Inside a robot's wrist, this shaft takes the torch-turning drive from a ring gear to a mitre gear. All z values run along its axis from the wrist centre.

- Mitre gear: z = 34 to 45.5, bore 17, keyway 5 wide, hub 26 across. It goes on after both bearings, from low z. It is case-hardened, and more than 170 °C would soften its teeth.
- Two taper roller bearings, 20 x 37 x 12, back to back: inner rings from 46 to 58 and from 78.5 to 90.5. Their preload is set from the mitre gear's end, through a 0.5 spacer at 45.5.
- Ring gear: seat at 96.6, bore 20, 4 thick, eight M5 screws on a 40 circle. A height shim of 0.5 lies under it.
- Pinions pass 37 from the axis, beside the ring gear.
- The cover is at 104.

Torque: 25 N m steady, 72 at peak, reversing. Grease. 1,500 a year.

Torque enters at one end and leaves at the other, so the narrow mitre seat decides. At 17 across, 72 N m shears it with 16 × 72,000 / (π × 17³) = 75 MPa. Heat-treated 42CrMo4 bears that with room for the keyway. It is turned, and ground on its journals.

The mitre seat is 17.03, so the gear goes on warm, and the shaft's end must be cold. At 170 °C the bore grows by 17 × 0.0000115 × 150 = 0.029, which alone doesn't clear the seat. Dry ice round the shaft's end, down to -50 °C, takes about 0.013 off the seat, and the gear then slides on with 0.012 to spare. With 0.03 of shrink on a 26 hub, the fit alone holds about 70 N m at a friction of 0.15. The key secures the rest.

The inner ring at the ring gear's end sits tight on 20.01, against a shoulder 26 across. The other slides on 19.99, because it must move when the preload is set. An M6 thread in the shaft's end draws mitre gear, spacer and ring together.

The ring gear's flange is 49 across and 5 thick, tapped through with eight M5, and well inside the pinions. It starts 0.6 beyond the bearing, so it can't rub. A 19.98 spigot centres the gear.

The model, in FreeCAD:

```python
"""Cross shaft."""

import FreeCAD as App
import Part
from FreeCAD import Vector
from math import cos, radians, sin

TAP_DRILL = {3: 2.5, 4: 3.3, 5: 4.2, 6: 5, 8: 6.8, 10: 8.5, 12: 10.2}
KEYWAY = {3: (1.8, 1.4), 4: (2.5, 1.8), 5: (3, 2.3), 6: (3.5, 2.8)}  # DIN 6885: depth in shaft and in hub
TAPER_BEARING = (20, 37, 12, 9)  # 32904: bore, outside, width, width of the cup
SHIM = 0.5  # nominal; a gear's shims are ground in steps of 0.005, each worth 0.007 of play, and the fitter chooses one
TIGHT = 0.005
SHRINK = 0.03  # on the diameter: a gear that goes warm onto its shaft
X, Z = Vector(1, 0, 0), Vector(0, 0, 1)


def polar(radius, angle):
    return radius * cos(radians(angle)), radius * sin(radians(angle))


def evenly(count, start=0.0):
    return [start + 360 * k / count for k in range(count)]


def circle_of(diameter, angles, z=0.0):
    return [Vector(*polar(diameter / 2, angle), z) for angle in angles]


J6_RING_TOP = -96.6
CUP_SEATS = (58, 78.5)
CONE_BACKS = (CUP_SEATS[0] - TAPER_BEARING[2], CUP_SEATS[1] + TAPER_BEARING[2])
CROSS_FLANGE = (24.5, CONE_BACKS[1] + 0.6, -J6_RING_TOP - SHIM)  # radius, from, to
MITRE_FRONT = 34
MITRE_KEY = (5, 10, 17, 40.5)  # width, length, shaft, middle
MITRE_SEAT = (MITRE_KEY[2] + SHRINK) / 2
CROSS_SHAFT = [(0, MITRE_FRONT + SHIM), (MITRE_SEAT, MITRE_FRONT + SHIM, 0.5), (MITRE_SEAT, CONE_BACKS[0] - 0.3), (10 - TIGHT, CONE_BACKS[0] - 0.3, 0.2), (10 - TIGHT, CUP_SEATS[1] - 2), (10 + TIGHT, CUP_SEATS[1] - 1),
               (10 + TIGHT, CONE_BACKS[1]), (13, CONE_BACKS[1]), (13, CROSS_FLANGE[1]), (CROSS_FLANGE[0], CROSS_FLANGE[1], 0.3), (CROSS_FLANGE[0], CROSS_FLANGE[2], 0.3),
               (9.99, CROSS_FLANGE[2]), (9.99, 100.5, 0.5), (0, 100.5)]


def chamfered(profile):
    """A half section (radius, z, chamfer) as the corners of an outline."""
    flat, points = [Vector(corner[0], 0, corner[1]) for corner in profile], []
    for k, (_, _, *size) in enumerate(profile):
        if size:
            for other in (flat[k - 1], flat[(k + 1) % len(flat)]):
                points.append(flat[k] + (other - flat[k]).normalize() * size[0])
        else:
            points.append(flat[k])
    return points


def turned(profile):
    points = chamfered(profile)
    return Part.Face(Part.makePolygon(points + points[:1])).revolve(Vector(0, 0, 0), Z, 360)


def tapped(at, way, size, thread, depth):
    """A tapped hole that runs from a point against way, with its core hole's tip if it is blind."""
    core, into = TAP_DRILL[size] / 2, way * -1
    hole = Part.makeCylinder(size / 2, thread, at, into)
    if depth > thread:
        drill = Part.makeCylinder(core, depth, at, into)
        tip = Part.makeCone(core, 0, 0.6 * core, at + into * depth, into)
        hole = hole.multiFuse([drill, tip]).removeSplitter()
    return hole


def key_seat(wide, length, shaft, middle):
    """The seat of a parallel key on the +x side of a shaft."""
    floor, r = shaft / 2 - KEYWAY[wide][0], wide / 2
    low, high = middle - length / 2 + r, middle + length / 2 - r
    slot = Part.Wire([
        Part.Arc(Vector(floor, -r, low), Vector(floor, 0, low - r), Vector(floor, r, low)).toShape(),
        Part.LineSegment(Vector(floor, r, low), Vector(floor, r, high)).toShape(),
        Part.Arc(Vector(floor, r, high), Vector(floor, 0, high + r), Vector(floor, -r, high)).toShape(),
        Part.LineSegment(Vector(floor, -r, high), Vector(floor, -r, low)).toShape(),
    ])
    return Part.Face(slot).extrude(X * wide)


shaft = turned(CROSS_SHAFT)
shaft = shaft.cut(key_seat(*MITRE_KEY))
shaft = shaft.cut(tapped(Vector(0, 0, MITRE_FRONT + SHIM), Z * -1, 6, 11, 13))  # the shim under its washer sets the bearings' preload
for at in circle_of(40, evenly(8), CROSS_FLANGE[2]):
    shaft = shaft.cut(tapped(at, Z, 5, 5, 5))

result = shaft
Part.show(result)
```
